- Needed: 6,000 a year, two for each air slide.
- Job: hold a rod seal and its cover in the front of a cylinder bore, and pass their load to a retaining ring.
- Datum: the body's front face, depths measured inward.
- Bore mouth: 13 mm diameter.
- Retaining ring: its inner face is 4 mm deep, its inside diameter 10.8 mm.
- Rod cover: its outer face is 7.5 mm deep, and can be pushed at least 0.15 mm deeper. The seal, 6 x 10 x 3 mm, sits in it with its heel flush with that face.
- Rod: 6 mm, slides through, and can stand 0.1 mm off centre.
- Load: 99 N outward at proof pressure. Allow 500 N for a piston that hits the cover when the slide's stops are backed off.
- Air may carry some moisture.

This is a plain ring between two faces, 4 and 7.5 mm deep, so it is 3.5 mm long. It fills that space, and the cover's 0.15 mm of play lets the retaining ring into its groove. It is turned from brass bar, which cuts quickly and cleanly, and nickel plated against moisture.

The outside is 12.9 mm, which slides into the 13 mm mouth. The bore is the real choice. At 7 mm it leaves 0.5 mm round the rod, far more than the 0.1 mm that the rod can wander, so it cannot score the rod. It still backs the seal's heel from 7 to 10 mm.

The retaining ring bears on the band from 10.8 mm out to the 0.3 mm chamfer, about 27 mm². A 500 N blow puts 18 MPa there, which brass carries easily. The outer edges of both ends are chamfered alike, so the ring can go in either way round.

The part in CadQuery (millimetres):

```python
"""Seal support. z = 0 is the end on the retaining ring, 4 mm inside the body's front face; +z points into the bore."""

import cadquery as cq

LEAD_IN = 0.3
MOUTH_D = 13
PLUG_PLAY = 0.1
SUPPORT_L, SUPPORT_BORE_D = 3.5, 7

d = MOUTH_D - PLUG_PLAY

result = (
    cq.Workplane("XY")
    .circle(d / 2)
    .extrude(SUPPORT_L)
    .edges("%CIRCLE")
    .chamfer(LEAD_IN)
    .faces(">Z")
    .workplane()
    .hole(SUPPORT_BORE_D)
)
```
